This is the rear wall of a portable record player's base; it closes the case, carries the hinges and mains inlet, and bears its share of a 10 kg set stood on end. Measured from the wall's centre line and lower edge, it meets corner blocks 108.5 mm tall, with shoulders 395 mm apart and rebates 6 mm deep; three hinges at x = -150, 0 and 150, each with 3 mm rivets 7.5 mm either side at 76 up and a 2.9 mm screw at 96 up; foot screws (M3) at x = ±167, 19 up; and battens inside that take 3 mm wood screws at x = ±123 and ±143, 53 up. A panel on the inner face has 3 mm rivets at x = -100, -44 and 100, 13 and 57 up, an inlet at x = -72 whose flange, 30 by 34 mm with 3 mm corners and screw lugs reaching 22 mm to each side, lies within the wall's thickness, and air slots in 43 mm squares at x = 12 and 70, all centred 35 up; 10,000 are needed a year, for indoor use under glued cloth.

The wall has to take glue, rivets and screws and stay flat, so it is 6 mm birch plywood, 395 by 108.5 mm, which fills the rebates flush.

Three 50 mm round openings serve the inlet and the two groups of slots. At the inlet, 25 mm of radius clears the flange's corners, 21.4 mm out, and its lugs, 22 mm out. At the slots the circle masks the corners of each group, which costs some air but leaves 8 mm of wood between the two openings and 10 mm below them.

Rivets and foot screws get 3.2 mm holes, and the hinge screws 2.1 mm pilots. The four batten screws are countersunk in the outer face, so their heads lie under the cloth. Every hole goes straight through and every countersink is on one face, so the router finishes the wall from that side.

The model, in CadQuery:

```python
"""Base back, seen from inside the case: x runs to the right and z = 0 is the outer face.

Heights (y) count from the ground under the case's feet, 11 mm below the wall's lower edge.
"""

import cadquery as cq


def pair(x, y, about=(0, 0)):
    return [(about[0] + side * x, about[1] + y) for side in (-1, 1)]


PLY, SKIN = 6, 0.5  # plywood and leathercloth
RIVET_HOLE = 3.2
M3_CLEAR = 3.4
SINK = 3.36
PILOT = 2.1
WIDTH = 420
HEIGHT = 120
CORNER_R = 12
FOOT_H = 5
FLOOR = FOOT_H + PLY
WOOD_X = WIDTH / 2 - SKIN
BATTEN_X = 133
WALL_SCREW = (10, 64)  # a pair through the wall into each batten, under the covering
VENT_Z = 46
VENT_D = 50
INLET_X = -72
VENT_XS = (12, 70)
VENT_RIVETS = [p for z in (-22, 22) for p in (*pair(28, z, (INLET_X, 0)), (100, z))]
HEEL_X = 167
HEEL_Z = 30
HINGE_XS = (-150, 0, 150)
HINGE_RIVET, HINGE_SCREW = (7.5, 33), 13

BASE_SPAN = (FLOOR, HEIGHT - SKIN)
BASE_HINGE_HOLES = [p for x in HINGE_XS for p in pair(HINGE_RIVET[0], -HINGE_RIVET[1], (x, HEIGHT))]
LEAF_SCREWS = [(x, HEIGHT - HINGE_SCREW) for x in HINGE_XS]
WALL_SCREWS = [p for x in (-BATTEN_X, BATTEN_X) for p in pair(*WALL_SCREW, (x, 0))]
VENT_HOLES = [(x, VENT_Z + z) for x, z in VENT_RIVETS]
BASE_HEELS = pair(HEEL_X, HEEL_Z)

result = (
    cq.Workplane("XY")
    .center(0, sum(BASE_SPAN) / 2)
    .rect(2 * (WOOD_X - CORNER_R), BASE_SPAN[1] - BASE_SPAN[0])
    .extrude(PLY)
    .faces(">Z")
    .workplane(origin=(0, 0, 0))
    .pushPoints(BASE_HINGE_HOLES + VENT_HOLES + BASE_HEELS)
    .hole(RIVET_HOLE)
    .faces(">Z")
    .workplane(origin=(0, 0, 0))
    .pushPoints([(x, VENT_Z) for x in (INLET_X, *VENT_XS)])
    .hole(VENT_D)
    .faces(">Z")
    .workplane(origin=(0, 0, 0))
    .pushPoints(LEAF_SCREWS)
    .hole(PILOT)
    # seen from below, y runs the other way
    .faces("<Z")
    .workplane(origin=(0, 0, 0))
    .pushPoints([(x, -y) for x, y in WALL_SCREWS])
    .cskHole(M3_CLEAR, 2 * SINK, 90)
)
```
